Each vehicle has four swivel castors, and each castor needs a seat on the suspension above it. That makes 600 seats a year.

From the centre of the seat's underside: the castor's top plate is 84 mm square and 5 mm thick, with four M6 clearance holes at (±32, ±32). Its screws are 12 mm long and go in from below. A 12.7 mm thick steel arm stands on edge across the middle of the seat's top, and nothing may stick up beside it. The castor brings 1.3 kN, and its wheel can trail 25 mm to one side of the arm. Worn castors are changed in the field, so the joint must come apart from below.

A laser-cut square of S235 does the job, because it can be welded to the arm on both sides. It matches the castor's 84 mm plate, with corners of radius 4.

The thickness is 7.94 mm. The 12 mm screws reach 7 mm past the castor's plate, so they get more than one diameter of thread and don't break through the top. Tapping the pad itself does away with nuts that couldn't be reached beside the arm. The threads are cut after welding, so heat and spatter can't spoil them.

With the wheel trailing to the side, 1.3 kN × 25 mm = 33 N m bends the pad across the arm. Over an 84 × 7.94 section that is 37 MPa.

The part in OpenSCAD (millimetres):

```openscad
// Castor pad.

$fn = 96;

BASE_T = 7.94;

function four(x, y) = [[x, y], [-x, y], [-x, -y], [x, -y]];

CASTOR_PLATE = 84;
CASTOR_SCREWS = four(32, 32);

CORNER_R = 4;
SCREW_D = 6;
eps = 0.01;

module rounded_square(size, r) {
    offset(r) square(size - 2 * r, center = true);
}

// Through holes of diameter d in a plate of thickness t.
module drill(points, t, d) {
    for (p = points)
        translate([p[0], p[1], -eps])
            cylinder(d = d, h = t + 2 * eps);
}

difference() {
    linear_extrude(BASE_T)
        rounded_square(CASTOR_PLATE, CORNER_R);
    drill(CASTOR_SCREWS, BASE_T, SCREW_D);
}
```
